Six sensor cables on a robot end at two circuit boards, which need a sealed home on the back of its column.

Datum: centre of the mounting face; x and y in that face (mm).
- Column pad 100 × 130 with M6 threads at (±30, ±45). Heads go inside, on seal rings 1 mm thick.
- Main board 90 × 144, centred at (−46, 0); M3 screws at (−84, ±65), (−26, ±65) and (−26, 0). It lies over two of the M6 heads.
- Small board 42 × 24, centred at (66, −64); M3 screws at x 49.5 and 82.5.
- Room above the boards for plugs: 30.
- Cable gland M32 × 1.5 in the side at +x.
- Flat lid on a foam gasket, M5 screws at (±101, ±79).
- IP65, with coolant spray and vibration. At most 250 × 200, and 65 high without the lid.

300 a year.

The box needs threaded posts, a thick place for the gland and a sealed floor. A folded box would need all of these welded in. I sand-cast it in A356, with walls just under 7 mm and 1.5° of draft, and machine only the lid's face, the gland's face, the holes with their spot faces, and the threads.

It measures 220 × 176 × 50 mm. The board posts stand 14 mm above the mounting face. That figure comes from the M6 heads under the main board: 5 mm of floor under a spot face, 1 of seal and 6 of head make 12, so the board clears them by 2 mm. The box must therefore be screwed on before the boards go in. Above the boards about 34 mm remain to the rim.

Corner columns carry the M5 threads, outside the boards. The top is milled flat for the gasket. At +x a cast pad thickens the wall to about 9 mm, which gives the M32 × 1.5 gland some six turns of thread.

On raw sand-cast faces coolant can creep past the seal rings under the M6 heads and the gland's own ring, and the box would miss IP65. So each M6 hole has a spot face 14 mm wide and 1 mm deep in the 6 mm floor, and the gland's pad is milled flat, 112 mm from the box's centre. The pad runs up to the rim, with the walls' draft and about 3 mm of stock. If it ended lower, it would stand 6 mm proud of the wall above it, stock included, and the pattern couldn't be drawn from the sand.

The part in CadQuery (millimetres):

```python
"""Converter box."""

import cadquery as cq


def four(x, y):
    return [(x, y), (-x, y), (-x, -y), (x, -y)]


PITCH = {3: 0.5, 5: 0.8}
CLEARANCE = {6: 6.6}
STOCK = 3  # on cast faces that are machined
DRAFT = 1.5
CONVERTER_SCREWS = four(30, 45)
CASE_SIZE = (220, 176, 50)
CASE_WALL = 6
SEAL_SPOT = (14, 1)  # the spot face for the seal ring under each M6 head: diameter, depth
BOARD_Z = 14
LID_SCREWS = four(101, 79)
CONVERTER_BOARD_AT = (-46, 0)
CONVERTER_BOARD_SCREWS = [(-38, 65), (-38, -65), (20, 65), (20, -65), (20, 0)]
MEMORY_BOARD_AT = (66, -64)
MEMORY_BOARD_SCREWS = [(-16.5, 0), (16.5, 0)]
BOARD_POSTS = [(at[0] + x, at[1] + y) for at, spots in ((CONVERTER_BOARD_AT, CONVERTER_BOARD_SCREWS), (MEMORY_BOARD_AT, MEMORY_BOARD_SCREWS)) for x, y in spots]
GLAND_FACE = (CASE_SIZE[0] / 2 + 2, 0, 26)


def drafted(wide, high, r, at, depth):
    """A rounded block that narrows downwards from its top face, centred at that point."""
    profile = cq.Sketch().rect(wide, high).vertices().fillet(r)
    return cq.Workplane("XY", origin=at).placeSketch(profile).extrude(-depth, taper=DRAFT)


def placed(tool, spots, z=0):
    return cq.Workplane("XY", origin=(0, 0, z)).pushPoints(spots).eachpoint(lambda loc: tool.moved(loc))


def tapped(m, thread):
    """The tool for a blind tapped hole, with its core and drill point."""
    r = (m - PITCH[m]) / 2
    depth = thread + 3 * PITCH[m]
    return (
        cq.Workplane("XZ")
        .polyline([(0, 0.5), (m / 2, 0.5), (m / 2, -thread), (r, -thread), (r, -depth), (0, -depth - 0.6 * r)])
        .close()
        .revolve(360, (0, 0), (0, 1))
        .val()
    )


top = CASE_SIZE[2] + STOCK
skin = drafted(CASE_SIZE[0], CASE_SIZE[1], 10, (0, 0, top), top)
# The gland's pad runs up to the rim with the walls' draft, so that the pattern can be drawn; its stock is about 3 mm
skin = skin.union(drafted(40, 46, 3, (GLAND_FACE[0] + STOCK - 19, 0, top), top - 5))

room = drafted(CASE_SIZE[0] - 2 * CASE_WALL, CASE_SIZE[1] - 2 * CASE_WALL, 8, (0, 0, 80), 80 - CASE_WALL)
room = room.cut(placed(cq.Solid.makeCone(11, 9, 81), LID_SCREWS))
room = room.cut(placed(cq.Solid.makeCone(4.5, 3.5, BOARD_Z), BOARD_POSTS))

piece = skin.cut(room)

# lid face and gland face
piece = piece.cut(cq.Workplane("XY", origin=(0, 0, CASE_SIZE[2])).circle(290 / 2).extrude(STOCK + 1))
piece = piece.cut(cq.Workplane("YZ", origin=GLAND_FACE).circle(72 / 2).extrude(STOCK + 1))

# column
piece = (
    piece.copyWorkplane(cq.Workplane("XY", origin=(0, 0, CASE_WALL)))
    .pushPoints(CONVERTER_SCREWS)
    .cboreHole(CLEARANCE[6], *SEAL_SPOT, depth=CASE_WALL + 1)
)

# lid
piece = piece.cut(placed(tapped(5, 12), LID_SCREWS, CASE_SIZE[2]))

# board
piece = piece.cut(placed(tapped(3, 8), BOARD_POSTS, BOARD_Z))

# cable gland
piece = piece.cut(cq.Workplane("YZ", origin=GLAND_FACE).circle(32 / 2).extrude(-14))

result = piece
```
